This piece carries the load on top of a 20-tonne jack and winds out of the ram by hand, unloaded, to add 60 mm of height. The ram has a Tr 36 × 6 thread from 9.5 to 55 mm below its top, a 37.5 mm mouth above the thread and, below the thread, a 37.5 mm hole that ends 122 mm down. The head bears in a vehicle's jacking recess, 50 mm across and 8 mm deep, and may add at most 15 mm to the closed height. When wound down, it rests on the ram's rim, which is 48.9 mm across outside. A sprung ring of 2 mm wire, 31.3 mm outside, must pass the thread's 30 mm core at assembly, then catch under the thread's end to stop the screw coming out. The load is 196 kN in compression, with 294 kN as proof. It works outdoors; 50,000 a year.

A wide head on a slender stem wastes about half of a bar, so I forge it in 42CrMo4. It is then turned, hardened to 32 HRC and blackened. The smallest loaded section is the 28.8 mm core: 301 MPa at rated load and 451 MPa at proof.

The saddle is 46 mm across and 13 mm high, loose in the recess, with crossed grooves for grip. The stem is 120 mm long. Fully out, about 38 mm of thread is still engaged, and the lead angle of 3.3 degrees keeps it from turning under load.

Near the foot is a stepped groove. In its 25.6 mm part the wire ring closes to 29.6 mm and passes the core. It then drops onto the 27.2 mm step, where it cannot close below 31.2 mm and so catches.

Wound down, the saddle's 44 mm underside presses on the ram's rim at 471 MPa. An unhardened rim will bed in slightly.

CAD program (CadQuery, mm):

```python
"""Extension screw."""

import cadquery as cq
from math import radians, sqrt, tan

SCREW_TRAVEL = 60
RELIEF_W = 4
SADDLE_D, SADDLE_H, NECK_D, NECK_H, NOTCH_W = 46, 13, 33, 6, 4
SCREW_D = 36
LEAD = 6
SCREW_ROOT = 29
NUT_MINOR = 30
THREAD_TIP, FLANK = 2, 15
THREAD_END = 55
WIRE = 2
STOP_RING_D = 31.3
RING_GROOVE_D, RING_STEP_D, RING_GROOVE_W = 25.6, 27.2, 2.15  # the ring closes into the groove to pass the thread, then drops onto the step, where it cannot
RING_AT = THREAD_END + SCREW_TRAVEL + sqrt(WIRE**2 - (NUT_MINOR - STOP_RING_D + WIRE) ** 2) / 2
RING_STEP = (-RING_AT - WIRE / 2, -RING_AT - WIRE / 2 + RING_GROOVE_W)
RING_GROOVE = (RING_STEP[1] - 0.5, RING_STEP[1] - 0.5 + RING_GROOVE_W)
SCREW_L = THREAD_END + SCREW_TRAVEL + 5
SCREW_THREAD = (-NECK_H - RELIEF_W, 9 - SCREW_L)  # it runs out in a relief under the neck


def section(*points):
    """Half the section of a round piece, from (diameter, z) points."""
    return cq.Workplane("XZ").polyline([(d / 2, z) for d, z in points]).close()


def groove(d, start, end, outer=100):
    return section((d, start), (outer, start), (outer, end), (d, end))


def thread_turn(root, crest):
    """One turn of the trapezoidal groove, which starts on +x at z = 0."""
    half = THREAD_TIP / 2 + abs(crest - root) / 2 * tan(radians(FLANK))
    shape = section((root, -THREAD_TIP / 2), (crest, -half), (crest, half), (root, THREAD_TIP / 2))
    helix = cq.Wire.makeHelix(LEAD, LEAD, root / 2)
    return shape.sweep(cq.Workplane(obj=helix), isFrenet=True)


start, end = SCREW_THREAD
screw = section(
    (0, SADDLE_H), (SADDLE_D - 2, SADDLE_H), (SADDLE_D, SADDLE_H - 1), (SADDLE_D, 1), (SADDLE_D - 2, 0),
    (NECK_D, 0), (NECK_D, -NECK_H), (SCREW_ROOT - 0.2, -NECK_H), (SCREW_ROOT - 0.2, start), (SCREW_D, start),
    (SCREW_D, end + 3.5), (SCREW_ROOT - 0.2, end), (SCREW_ROOT - 0.2, -SCREW_L + 1), (SCREW_ROOT - 2.2, -SCREW_L), (0, -SCREW_L),
).revolve(360, (0, 0, 0), (0, 1, 0))
for ring in (groove(RING_STEP_D, *RING_STEP), groove(RING_GROOVE_D, *RING_GROOVE)):
    screw = screw.cut(ring.revolve(360, (0, 0, 0), (0, 1, 0)))
turn = thread_turn(SCREW_ROOT, SCREW_D + 1)
for k in range(2, SCREW_L // LEAD):
    screw = screw.cut(turn.translate((0, 0, -LEAD * k)))
for side in ("XZ", "YZ"):  # crossed grip grooves
    screw = screw.cut(cq.Workplane(side).center(0, SADDLE_H).polygon(4, NOTCH_W).extrude(SADDLE_D, both=True))

result = screw
```
